- One half of a clamp that joins a drone's landing leg to a crossbar. Its partner closes on it from the other side of the plane through both tubes' axes.
- Datum: where the axes cross; x along the bar toward midships, y up.
- Leg: 28 mm tube, its upper end leaning 10.5° toward +x.
- Crossbar: 22 mm tube that begins at x = 43, with a cross hole for an M4 x 30 bolt at x = 52.
- The partner holds the bolt's head 13.3 mm from the parting plane. It also passes two 2.9 x 16 tapping screws at (27, 19) and (20, -20), their heads 8 mm from that plane.
- This half receives the bolt's plain M4 nut, 7 mm across flats, and the tapping screws' ends.
- The nut must tighten with one tool.
- The bar pulls with 230 N.
- Outdoors, fertiliser and mud.
- Quantity: 8,000 a year.

The half has to wrap two tubes that cross at a slant. Glass-filled nylon moulds that shape in one shot, doesn't corrode against the aluminium, and at 8,000 a year pays for a mould.

Shells 3.5 mm thick run 64 mm along the leg and out to x = 60 on the bar's axis, where they hold the last 17 mm of the bar, with a web between them. The moulding stops 0.3 mm short of the parting plane. If the partner does the same, 0.6 mm stays open and the screws squeeze the tubes instead of the halves.

The bar's pull goes through the M4 bolt, so between bar and clamp it doesn't rest on friction. On the slanting leg a part of it does: 230 N x sin 10.5° = 42 N pushes the clamp up the tube, and the screws' squeeze must hold that. A hexagon pocket of 7.2 mm across flats keeps the nut from turning, and one key does the tightening. The tapping screws cut their own thread in 2.4 mm holes through 8 mm bosses. Pocket, holes and tube beds all open along the mould's pull.

CAD program (CadQuery, mm):

```python
"""Tee nut half."""

import math
import cadquery as cq

DRAFT = 1.5
SKID_D = 28
LEG_SPLAY = 10.5
TEE_L = 64
TEE_REACH = 60
TEE_BOLT = 52
TEE_SEAT = 13.3
BAR_D = 22
TEE_SCREWS, TEE_GAP = [(27, 19), (20, -20)], 0.3


def leg_rod(d):
    return cq.Workplane("XZ").circle(d / 2).extrude(TEE_L, both=True)


def bar_rod(d):
    return cq.Workplane("YZ").circle(d / 2).extrude(2 * TEE_REACH)


def splay(body):
    return body.rotate((0, 0, 0), (0, 0, 1), -LEG_SPLAY)


def tee_half():
    """Half a clamp round leg and crossbar; the halves stand 0.6 apart, so that the screws squeeze the tubes."""
    leg = splay(cq.Workplane("XY").rect(60, TEE_L).extrude(20, taper=DRAFT).intersect(leg_rod(SKID_D + 7)))
    bar = cq.Workplane("XY").rect(2 * TEE_REACH, 60).extrude(20, taper=DRAFT).intersect(bar_rod(BAR_D + 7))

    web_outline = (
        cq.Sketch()
        .polygon([(8, -30), (22, -28), (46, -11), (46, 11), (28, 27), (18, 27), (8, -30)])
        .vertices(cq.selectors.BoxSelector((21, -29, -1), (29, 28, 1)))
        .fillet(5)
    )
    web = cq.Workplane("XY").placeSketch(web_outline).extrude(3.5, taper=DRAFT)

    screw_posts = cq.Workplane("XY").pushPoints(TEE_SCREWS).circle(4).extrude(8, taper=DRAFT)
    bolt_post = cq.Workplane("XY", origin=(TEE_BOLT, 0, 8)).circle(12.5 / 2).extrude(8, taper=DRAFT)

    gap = cq.Workplane("XY").box(200, 200, TEE_GAP, centered=(True, True, False))
    bolt_hole = cq.Workplane("XY", origin=(TEE_BOLT, 0, 0)).circle(4.4 / 2).extrude(20)
    screw_holes = cq.Workplane("XY").pushPoints(TEE_SCREWS).circle(2.4 / 2).extrude(9)
    nut_seat = (
        cq.Workplane("XY", origin=(TEE_BOLT, 0, TEE_SEAT))
        .polygon(6, 2 * 7.2 / math.sqrt(3))
        .extrude(20 - TEE_SEAT)
    )

    return (
        leg.union(bar)
        .union(web)
        .union(screw_posts)
        .union(bolt_post)
        .cut(gap)
        .cut(splay(leg_rod(SKID_D)))
        .cut(bar_rod(BAR_D))
        .cut(bolt_hole)
        .cut(screw_holes)
        .cut(nut_seat)
    )


result = tee_half().mirror("XY")
```
